Left half of a handheld pipette's body, wiped with 70% ethanol; 4,000 a year. Places are y/z in mm, from the tip row's middle and the fittings' ends.

- Right half: lip 0.9 high; 2 mm pins at 62.6/43.5, −63.3/30, −36.3/143; 2.2 mm screws at 64.2/30, −56.5/65, −19.5/76, 1.3/151, −25.5/172.5.
- Track: 22 wide, z 24–35.8, held at y ±59; tip loading lifts it with 60 N.
- Tongs' middle rivet: 3.4 mm, slides across at 0/39.
- Pump axis: from −40/66, 16° forward; spigot 26.6 at 26.5 mm, motor 25 at 66, sensor board at 88.
- Ejector: bar 14.4 wide through z 16; yoke 2 thick, drops 7.3; lever pivot 2 mm at 62.7/54.7.
- Hoses: 2 mm, z 54.8.
- Blade: 1.6 thick, z 40.3, y 14.5–43.7, slides 18.2 back.
- Brake pad: 4.2 mm at 16/50.3.
- Toe cover: z 59, y −22.5 to 67.
- Friction rings: hook −9/158.4, trigger −9/166.7, both ±50°, bore 23.5; neck −6/179.9, ±60°, bore 21.5.

Nearly everything in the body is laid in from the side, so its seats can be ribs and bosses that a mould pulls straight across. I mould the half in PC-ABS, which is tough enough for a handheld body; ethanol wiping is to be tested.

Most walls are 2 mm. Most ribs are 1.3 mm thick at their inner edge and widen toward the wall, so that they leave the mould. The mouths of the track's seats are chamfered, so that it finds its place as the halves close.

Loading puts 60 N on four rib seats, two in each half. That is 15 N on about 1.9 × 1.3 mm, or 6 MPa.

The blade's slit is 2 mm high and runs from y −4.2 to 44.2, which leaves 0.5 mm at each end of the travel. The ends of the hook's slot also stop its swing at 50°, which saves separate stops.

Along the seam a rebate 1 mm deep takes the other half's lip. The screw bosses, 4.8 mm across at the seam, have tapered pilot holes, 1.8 to 1.6 mm.

The part in CadQuery (millimetres):

```python
"""Left shell."""

from math import cos, radians, sin, tan
import cadquery as cq

CHANNELS, PITCH, PITCH_CLOSED = 8, 14.2, 9
TRAVEL = (CHANNELS - 1) / 2 * (PITCH - PITCH_CLOSED)
WALL, DRAFT, RIB = 2, 0.7, 1.3
SOLE, CREASE, LEDGE, SEAM, TOE_TOP, TOP = 16, 34, 41.6, 59, 66, 181
TOE_BASE, TOE_SHOULDER, TOE_FRONT = 14.5, 13.3, 67
SKIRT = [(SOLE, 66, -66, 11.5, 4, 8, 0.015), (25, 68, -67.6, 15.4, 4.5, 10.5, 0), (CREASE, 69, -68.5, 18, 5, 12, 0)]
BAND = [SKIRT[-1], (LEDGE, 69, -67.6, 18, 5, 12, -0.11)]
TOE = [(37, 68.6, -45, TOE_BASE + 0.2, 4, 4, 0), (SEAM, TOE_FRONT, -45, TOE_SHOULDER, 4, 4, -0.012)]
HANDLE = [(LEDGE, -23.5, -67.6, 18, 10, 12, -0.11), (72, -15, -61.2, 17.6, 10.5, 13, -0.05), (103, -6.8, -52.7, 17.1, 12, 14, 0),
          (134, 1.3, -43.2, 16.6, 13.5, 14.5, 0), (165, 8.6, -33.4, 16, 14.5, 15.5, 0)]
COLLAR = [HANDLE[-1], (170.5, 9.8, -32.7, 16.1, 14.6, 16, 0), (176, 11, -34, 16.7, 14.8, 17, 0), (TOP, 12, -37.3, 17.6, 15, 18.5, -0.012)]
TOP_WALL, RAIL, RAIL_EDGE = 2.3, 1.2, 10.2
NOSE_Y, NOSE_STEP = 62, 0.5
LIP_IN, LIP_H, LEAD_IN = 1.1, 0.9, 0.6  # the lips along the seams, and the chamfers of the seats
BODY_SCREWS = [(64.2, 30), (-56.5, 65), (-19.5, 76), (1.3, 151), (-25.5, 172.5)]
BODY_PINS = [(62.6, 43.5), (-63.3, 30), (-36.3, 143)]  # the first boss guides the yoke
PILOT = 1.7
BOSS = 4.8
TRACK_Z = 24
TRACK_FLOOR = 2.4
TRACK_W = 22
TRACK_TOP = 35.8
TRACK_RIB_Y = 59
STEM_TOP = 41.7
CLIP_D = 7
LINK_T = 0.8
LINK_GAP = 0.05
LINK_Z = 36
RIVET_HEAD = 3.4
CLIP_Z = LINK_Z + 2 * LINK_T + LINK_GAP + 0.15
GEAR_W = 2.5
PINION_X = 8.5
GEAR_Z = TRACK_Z + TRACK_FLOOR + 0.1
GEAR_BACK = 5.25
DOWEL = 2
STUB = 4
ELBOW_R = 3
ELBOW_END = (ELBOW_R + STUB, 0, ELBOW_R + 0.1)
HOSE = 2
HOSE_R = 5
COMB_Y = 10
HOSE_Z = STEM_TOP + ELBOW_END[2] + 2 * HOSE_R
BAR_W = 14.4
LEG_Y = 57.2
YOKE_T = 2
SHOULDER_Z = 43
BEAM_LOW = 53.5
YOKE_END = 60.1
EJECT = 7.3
LEVER_PIVOT = (62.7, 54.7)
CHEEK_T = 1
CHEEK_X = YOKE_T / 2 + 0.1
WING_FRONT = 63
WING_BACK = -6
BLADE_Z = 40.3
BLADE_T = 1.6
BEND_Y = 14.5
SPINE_Y = 43.7
BRAKE = (16, 50.3)
BRAKE_FLOOR = 8.4
PAD_D = 4.2
COVER_BACK = -22.5
COVER_HOOKS = (50, 18, -12)
HOOK_L = 8
LEAN, PUMP_Y, PUMP_Z = 16, -40, 66
PUMP = cq.Location((0, PUMP_Y, PUMP_Z), (1, 0, 0), -LEAN)
FLOOR_U = 26.5
SPIGOT = 26.6
PILLAR_R = 16
MOTOR_U = 66
MOTOR_D = 25
MOTOR_FLANGE = 1
SENSOR_U = 88
SENSOR_T = 1
SENSOR_RIBS = (-5, 5)
SENSOR_OUTLINE = [(13, -8), (13, 8), (8, 12.5), (-8, 12.5), (-13, 8), (-13, -8)]
HOOK_Y = -9
HOOK_Z = 158.4
HOOK_GROOVE = 21
HOOK_SWING = 50
HOOK_ROOT = 17.6
TONGUE_W = 13
TONGUE_TOP = 4.1
POD_TONGUE = 2.3
SWIVEL_CORD = 1.5
SWIVEL_SQUEEZE = 0.25
LUG_W = 6
POD_RING_Z = 2 * TONGUE_TOP + 0.1
HOOK = cq.Location((0, HOOK_Y, HOOK_Z))
NECK_Y = -6
NECK_D = 24
NECK_GROOVE = 19
NECK_SPIGOT = 21.2
NECK_DEPTH = 11.2
NECK_SWING = 60
NECK = cq.Location((0, NECK_Y, TOP))


def turned(at, *profile):
    """A round solid from corners (diameter, x), whose axis points to +X from the place (y, z)."""
    y, z = at
    corners = [(x, -d / 2) for d, x in profile]
    return cq.Workplane("XZ", origin=(0, y, z)).polyline(corners).close().revolve(360, (0, 0, 0), (1, 0, 0)).val()


def block(x0, x1, y0, y1, z0, z1):
    return cq.Solid.makeBox(x1 - x0, y1 - y0, z1 - z0, cq.Vector(x0, y0, z0))


def wedge(x0, x1, y0, y1, z0, z1, draft=DRAFT):
    """A block that widens from x0 to x1 by the draft."""
    grow = (x1 - x0) * tan(radians(draft))
    return (
        cq.Workplane("YZ", origin=(x0, (y0 + y1) / 2, (z0 + z1) / 2))
        .rect(y1 - y0, z1 - z0)
        .workplane(offset=x1 - x0)
        .rect(y1 - y0 + 2 * grow, z1 - z0 + 2 * grow)
        .loft(ruled=True)
        .val()
    )


def swung(x, y, angle):
    """The point (x, y), turned about the origin."""
    a = radians(angle)
    return x * cos(a) - y * sin(a), x * sin(a) + y * cos(a)


def half_section(row, inset, lift=0):
    z, front, back, half, r_front, r_back, rise = row
    front, back, half, r_front, r_back = front - inset, back + inset, half - inset, r_front - inset, r_back - inset
    seam = -0.5 if inset else 0

    def corner(end, r, way):
        poles = [(seam, end), (half - 0.75 * r, end - way * 0.03 * half), (half, end - way * 0.3 * r), (half, end - way * 1.15 * r)]
        return [cq.Vector(x, y, z + lift + rise * x) for x, y in poles]

    a, b = corner(front, r_front, 1), corner(back, r_back, -1)[::-1]
    return cq.Wire.assembleEdges([cq.Edge.makeBezier(a), cq.Edge.makeLine(a[-1], b[0]),
                                  cq.Edge.makeBezier(b), cq.Edge.makeLine(b[-1], a[0])])


def boot(inset=0):
    """The right half of the body as a solid, or the room that lies inset within it."""
    def through(rows, first, last):
        lifts = [first, *[0] * (len(rows) - 2), last]
        return cq.Solid.makeLoft([half_section(row, inset, lift) for row, lift in zip(rows, lifts)])

    collar = [*COLLAR[:-1], (TOP, *COLLAR[-2][1:-1], COLLAR[-1][-1])] if inset else COLLAR  # the room does not follow the rim's flare
    body = through(SKIRT, inset, 0).fuse(through(BAND, 0, -inset), through(HANDLE, -inset, 0), through(collar, 0, -inset * TOP_WALL / WALL))
    return body.clean().fuse(through(TOE, 0, -inset * RAIL / WALL)).clean()


def saddle(offset, y0, y1):
    """The toe's cross-section above the seam, grown by offset."""
    x, top = TOE_SHOULDER + offset, TOE_TOP + offset
    return (
        cq.Workplane("XZ", origin=(0, y0, 0))
        .moveTo(-1, SEAM)
        .lineTo(x, SEAM)
        .bezier([(x, SEAM), (x - 0.3, TOE_TOP - 2.5 + offset), (8.5 + offset, top), (0, top)])
        .lineTo(-1, top)
        .close()
        .extrude(y0 - y1)
        .val()
    )


def hook_slot():
    """The sector that the tongues of hook and pod sweep; its ends are the stops, and their rings shut it from within."""
    end = [swung(TONGUE_W / 2, r, -HOOK_SWING) for r in (10, 20)]
    corners = [(-1, end[0][1]), end[0], end[1], (end[1][0], 22), (-1, 22)]
    base = (0, HOOK_Y, HOOK_Z + 1.1)
    slot = cq.Workplane("XY", origin=base).polyline(corners).close().extrude(TONGUE_TOP + POD_TONGUE - 0.8)
    return slot.intersect(cq.Workplane("XY", origin=base).circle(HOOK_ROOT + 1).extrude(POD_RING_Z)).val()


def shell_openings():
    """What opens through the seam: for the ejector bar, the toe cover, whose front hooks end at a step, the neck and the hook."""
    return [block(-1, BAR_W / 2 + 0.25, -LEG_Y - 3.35, LEG_Y + 3.35, SOLE - 1, SOLE + WALL + 1),
            block(-1, RAIL_EDGE, COVER_BACK - 0.2, COVER_HOOKS[0] + HOOK_L / 2 + 0.15, SEAM - RAIL - 0.25, SEAM + 1),
            block(-1, RAIL_EDGE - 2, 0, TOE_FRONT - WALL - 0.5, SEAM - RAIL - 0.25, SEAM + 1),
            saddle(0.1, COVER_BACK - 0.2, COVER_BACK + 12),
            cq.Solid.makeCylinder(NECK_GROOVE / 2 + SWIVEL_CORD - SWIVEL_SQUEEZE, 4, cq.Vector(0, NECK_Y, TOP - TOP_WALL - 0.5)),
            hook_slot()]


def seat(x0, x1, z0, z1):
    """A notch in a rib at y = 0, from its chamfered mouth at x0 to x1."""
    corners = [(x0 - LEAD_IN, z0 - 2 * LEAD_IN), (x0 + LEAD_IN, z0), (x1, z0), (x1, z1), (x0 + LEAD_IN, z1), (x0 - LEAD_IN, z1 + 2 * LEAD_IN)]
    return cq.Workplane("XZ").polyline(corners).close().extrude(2, both=True).val()


def rib(x0, z0, z1):
    return wedge(x0, 19, -RIB / 2, RIB / 2, z0, z1)


def lip(inset, x0, x1, inner=WALL):
    """The inner part of the wall along the seam, from x0 to x1."""
    outside, inside = (cq.Workplane(boot(i)).faces("<X") for i in (inset, inner))
    ring = (
        cq.Workplane("YZ").add(outside).extrude(x1 - x0, combine=False)
        .cut(cq.Workplane("YZ").add(inside).extrude(x1 - x0, combine=False))
    )
    return ring.translate((x0 - outside.val().Center().x, 0, 0))


def shell_ribs():
    """Seats for the track, the ejector, the hoses, the brake, the pump, the sensor board and the swivels.

    The deeper notch in the track's middle rib takes a gear rack in the right half; in this half it stays empty."""
    fork_z, fork_y, cheek = CLIP_Z + 0.3, RIVET_HEAD / 2 + 0.1, CHEEK_X + CHEEK_T + 0.15
    track = TRACK_W / 2 + 0.1, TRACK_Z - 0.1
    ribs = cq.Workplane("XY")
    for y in (TRACK_RIB_Y, -TRACK_RIB_Y):
        track_rib = rib(7.8, TRACK_Z - 3.5, TRACK_TOP + 4).cut(seat(7.8, *track, TRACK_TOP + 0.1))
        ribs = ribs.union(track_rib.moved(cq.Location((0, y, 0))))
    ribs = ribs.union(
        rib(10, TRACK_Z - 3.5, GEAR_Z + GEAR_W + 2.5)
        .cut(seat(10, *track, GEAR_Z), seat(10, PINION_X + GEAR_BACK + 0.1, GEAR_Z - 0.15, GEAR_Z + GEAR_W + 0.15))
    )
    # the fork that holds the middle of the tongs
    notch = seat(CLIP_D / 2 + 0.3, 9.3, -fork_y, fork_y).moved(cq.Location((0, 0, fork_z + 0.75), (1, 0, 0), 90))
    ribs = ribs.union(wedge(CLIP_D / 2 + 0.3, 16.5, -fork_y - 5, fork_y + 5, fork_z, fork_z + 1.5, 0.55).cut(notch))
    # the yoke's rear guide and its stop, the lever's pivot, and a comb that holds the long hoses and steadies the lever
    ribs = (
        ribs.union(rib(YOKE_T / 2 + 0.15, SHOULDER_Z + 2, BEAM_LOW).moved(cq.Location((0, -LEG_Y, 0))))
        .union(wedge(0, 19, -70, -YOKE_END - 0.3, BEAM_LOW - EJECT - RIB, BEAM_LOW - EJECT))
        .union(turned(LEVER_PIVOT, (DOWEL + 0.15, cheek), (4.2, cheek), (4.6, 19), (0, 19), (0, 6.3), (DOWEL + 0.07, 6.3)))
    )
    for x, (y, z) in ((cheek, LEVER_PIVOT), (0, BODY_PINS[0])):
        ribs = ribs.union(wedge(x, 19, y + 1.5, 70, z - 1, z + 1))
    comb = rib(cheek, -3.5, 3.5).cut(seat(cheek, 9, -HOSE / 2, HOSE / 2))
    ribs = (
        ribs.union(comb.moved(cq.Location((0, COMB_Y, HOSE_Z))))
        .union(turned(BRAKE, (0, BRAKE_FLOOR - 1.2), (PAD_D + 2.4, BRAKE_FLOOR - 1.2), (PAD_D + 2.6, 15), (0, 15)))
    )
    # decks: under the chassis, over the motor's flange, in the grooves of hook and pod, round the neck's spigot
    for place, low, thick, bore in ((PUMP, FLOOR_U - RIB - 0.15, RIB, SPIGOT + 0.2), (PUMP, MOTOR_U + MOTOR_FLANGE + 0.1, RIB, MOTOR_D + 0.3),
                                    *((HOOK, z - 0.85, 1.7, HOOK_GROOVE + 2 * (SWIVEL_CORD - SWIVEL_SQUEEZE)) for z in (0, POD_RING_Z)),
                                    (NECK, 0.5 - NECK_DEPTH, RIB, NECK_SPIGOT + 0.2)):
        deck = wedge(0, 19, -32, 26, low, low + thick, 0.6).cut(cq.Solid.makeCylinder(bore / 2, 6, cq.Vector(0, 0, low - 2)))
        ribs = ribs.union(deck.moved(place))
    ribs = ribs.cut(block(-1, 2.3, -PILLAR_R - 2.3, PILLAR_R + 2.3, MOTOR_U, MOTOR_U + 4).moved(PUMP))
    slot = seat(10.3, SENSOR_OUTLINE[0][0] - 0.95, -0.1, SENSOR_T + 0.1)
    for y in SENSOR_RIBS:
        ribs = ribs.union(rib(10.3, -2, SENSOR_T + 2).cut(slot).moved(PUMP * cq.Location((0, y, SENSOR_U))))
    # the stop for the neck's lug
    a, b = (swung(LUG_W / 2, -r, NECK_SWING) for r in (NECK_D / 2 + 0.3, 19))
    stop = (
        cq.Workplane("XY", origin=(0, NECK_Y, TOP - TOP_WALL - 2.2))
        .polyline([a, b, (20, b[1]), (20, a[1] + 1.8), (a[0] + 0.3, a[1] + 1.5)])
        .close()
        .extrude(3)
    )
    ribs = ribs.union(stop)
    for at in BODY_SCREWS + BODY_PINS:
        ribs = ribs.union(turned(at, (0, 0), (BOSS, 0), (BOSS + 0.4, 19), (0, 19)))
    return ribs.intersect(boot(WALL / 2))


shell = cq.Workplane(boot()).cut(boot(WALL)).union(shell_ribs())
for opening in shell_openings():
    shell = shell.cut(opening)

# the top falls away at the back
fall = cq.Location((0, -25, TOP), (1, 0, 0), 3.5) * cq.Location((0, 0, 0), (0, 1, 0), 0.8)
shell = shell.cut(block(-1, 20, -15, 5, 0, 4).moved(fall))

# the slit for the drive blade, bevelled for its bend, and the shallow guide line above it
low, high = BLADE_Z - 0.15, BLADE_Z + BLADE_T + 0.25
slit = (
    cq.Workplane("XZ", origin=(0, BEND_Y - TRAVEL - 0.5, 0))
    .polyline([(11, low), (16, low), (16, high + 2.6), (13.5, high), (11, high)])
    .close()
    .extrude(-(SPINE_Y + TRAVEL + 1 - BEND_Y))
)
shell = (
    shell.cut(slit)
    .cut(block(TOE_BASE - 0.7, 16, WING_BACK + 14, WING_FRONT - 1, 46, 47))
    .cut(turned(BRAKE, (0, BRAKE_FLOOR), (PAD_D + 0.1, BRAKE_FLOOR), (PAD_D + 0.3, 18), (0, 18)))
)

# the flank ends in a shallow step behind the nose
flank = [(half - NOSE_STEP, z) for z, _, _, half, *_ in SKIRT]
step = (
    cq.Workplane("XZ", origin=(0, NOSE_Y, 0))
    .spline(flank)
    .lineTo(flank[-1][0], LEDGE)
    .lineTo(20, LEDGE)
    .lineTo(20, SOLE)
    .close()
    .extrude(-10)
)
shell = shell.cut(step).cut(lip(LIP_IN - 0.1, -1, LIP_H + 0.1, WALL + 0.2))

for at in BODY_SCREWS:
    shell = shell.cut(turned(at, (0, -1), (PILOT + 0.1, -1), (PILOT - 0.1, 8), (0, 8)))
for at in BODY_PINS:
    shell = shell.cut(turned(at, (0, -1), (2.2, -1), (2.08, 4), (0, 4)))

result = shell.mirror("YZ")
```
